- Common negative conductor in a drone's 500 V distribution case. It joins two supply leads to six rotor leads.
- Datum: the case's centre and the outer face of its closed end; angles as seen from the open side.
- It rests on six plastic posts, their tops 17 mm up, at radius 95 and 30°, 90° and so on every 60°. Each takes a 4.2 mm tapping screw.
- Rotor leads arrive radially at 15° and every 60° from there, with M6 lugs. Supply leads arrive at 45° and 105°, with M8 lugs. All land at radius 95.
- Other posts leave room between radius 31 and 110.
- Current: 153 A continuous, 510 A for seconds.
- Lugs are tinned copper. The case is sealed, but damp can get in.
- 30 a year; every gram counts.

Everything lands on radius 95, so a flat ring joins all the leads, and current can go both ways round. With a gap between two rotor leads it would be shorter and some 30 g lighter, but each lead would then have only one way to the supply. I make it 20 mm wide, from 170 to 210 mm across, which keeps 5 mm from the posts outside it.

It is 8 mm thick because the lug screws thread straight into it: six M6 and two M8, with no loose nuts in a live case. The thickness also gives ample section. At an M8 hole 96 mm² is left, so even with all 153 A on one side it carries 1.6 A/mm², and 5.3 for the short peak.

With that much section 6061 conducts well enough. The ring weighs about 0.25 kg, where copper would weigh 0.83. It is laser-cut, drilled and tapped in a jig, then tinned, because bare aluminium under tinned copper lugs would corrode. Six 4.5 mm holes take the fixing screws.

CAD program (OpenSCAD, mm):

```openscad
// Minus bar. z = 0 is its underside, 17 mm up from the case's datum; z points to the open side.

$fn = 96;

BUS_T = 8;
MINUS_R = 95;
MINUS_W = 20;
FUSE_ANGLES = [for (k = [0:5]) -60 * k];
FEED_ANGLES = [90, 30];
MINUS_TURN = 15;
CLEAR_M4 = 4.5;

outside = 2 * MINUS_R + MINUS_W;
inside = 2 * MINUS_R - MINUS_W;

function evenly(count, first = 0) = [for (k = [0:count - 1]) first + 360 * k / count];

module ring_of(r, angles) {
    for (a = angles)
        rotate(a)
            translate([r, 0])
                children();
}

module taps() {
    rotate(MINUS_TURN) {
        ring_of(MINUS_R, FUSE_ANGLES) circle(d = 6);
        ring_of(MINUS_R, FEED_ANGLES) circle(d = 8);
    }
}

module screws() {
    ring_of(MINUS_R, evenly(6, 30)) circle(d = CLEAR_M4);
}

module bar() {
    linear_extrude(BUS_T)
        difference() {
            circle(d = outside, $fn = 360);
            circle(d = inside, $fn = 360);
            taps();
            screws();
        }
}

bar();
```
